The electrical plugs at the back of a handheld surgical saw need a cover that also holds the cable's gland. Depths run rearward from the joint face. The frame in front is 46 mm square with 6 mm corners, tapped M2.5 at x ±14.2, y ±19.3 mm. From it stands a spigot 41.9 mm wide and 3.2 mm long, with an O-ring for a 42 mm bore. A 41 mm board reaches a depth of 4.8 mm; plugs within 39.3 mm reach 11.8 mm, and looped leads within 38 mm reach 16.3 mm. On the axis the gland screws in with an M18×1 thread 4 mm long, then a 1 mm O-ring on a 16.6 mm groove, under a shoulder 21 mm wide. The cable may pull with 100 N. The cover goes on last, over mated plugs, and bears steam at 134 °C. We build 400 saws a year.

I mill the cap from aluminium 6061. It follows the frame's 46 mm square and is 19.5 mm deep.

The 42 mm bore seals on the spigot and leaves 2 mm of wall at the flats. The cap goes on last, so its four M2.5 screws enter from behind, with their heads sunk 3.5 mm. A straight 42 mm bore would leave only 0.4 mm beside those heads. From a depth of 15 mm it therefore narrows to 40 mm, which leaves 1.4 mm. The floor lies at 17.5 mm, clear of the leads.

The end wall is 2 mm thick, too thin for the gland's thread. A neck 21 mm wide and 3.5 mm high gives room for 4 mm of M18×1 and, at its mouth, a plain 18.2 mm seat for the O-ring. A cable pull of 100 N puts 25 N on each screw.

The model, in CadQuery:

```python
"""Rear cap: z runs rearward, and the joint face lies at z = 117."""

import cadquery as cq

SIDES = (-1, 1)
LEAD_IN = 0.3
CLEAR = {2: 2.4, 2.5: 2.9, 3: 3.4, 4: 4.5, 5: 5.5}
CAP_HEAD = {2: 3.8, 2.5: 4.5, 3: 5.5, 4: 7, 5: 8.5}  # ISO 4762
HEAD_PLAY = 0.6  # round a cap screw's head in its counterbore: more than its shank has, and 1.15 of wall is left at the cap's flats
GROOVE_W = 1.5
CAP_X = 117
CAP_END = 136.5
CAP_W = 46
CAP_R = 6
CAP_BORE = 42
CAP_STEP = (40, 132)
CAP_FLOOR = 134.5
CAP_NECK = 140
CAP_SCREW_AT, CAP_SCREW_SEAT = (14.2, 19.3), 133  # the cap goes on last, over the mated plugs, and is screwed from behind
COLLAR_D = 21
COLLAR_THREAD = 18
CAP_SCREWS = [(a * CAP_SCREW_AT[0], b * CAP_SCREW_AT[1]) for a in SIDES for b in SIDES]

cap = (
    cq.Workplane("XY", origin=(0, 0, CAP_X))
    .rect(CAP_W, CAP_W)
    .extrude(CAP_END - CAP_X)
    .edges("|Z")
    .fillet(CAP_R)
    .faces(">Z")
    .edges()
    .fillet(1)
)

# Cap screws
cap = (
    cap.faces(">Z")
    .workplane(origin=(0, 0, CAP_END))
    .pushPoints(CAP_SCREWS)
    .cboreHole(CLEAR[2.5], CAP_HEAD[2.5] + HEAD_PLAY, CAP_END - CAP_SCREW_SEAT)
)

# Collar
cap = (
    cap.faces(">Z")
    .workplane(origin=(0, 0, CAP_END))
    .circle(COLLAR_D / 2)
    .extrude(CAP_NECK - CAP_END)
)

# Stepped bore from the joint face
cap = (
    cap.faces("<Z")
    .workplane(origin=(0, 0, CAP_X))
    .cboreHole(CAP_STEP[0], CAP_BORE, CAP_STEP[1] - CAP_X, depth=CAP_FLOOR - CAP_X)
    .faces("<Z")
    .edges(cq.selectors.RadiusNthSelector(-1))
    .chamfer(0.5)
)

# Threaded neck, with its groove and lead-in
cap = (
    cap.faces(">Z")
    .workplane(origin=(0, 0, CAP_NECK))
    .cboreHole(COLLAR_THREAD, COLLAR_THREAD + 0.2, GROOVE_W, depth=CAP_NECK - CAP_FLOOR)
    .faces(">Z")
    .edges(cq.selectors.RadiusNthSelector(0))
    .chamfer(LEAD_IN)
)

result = cap
```
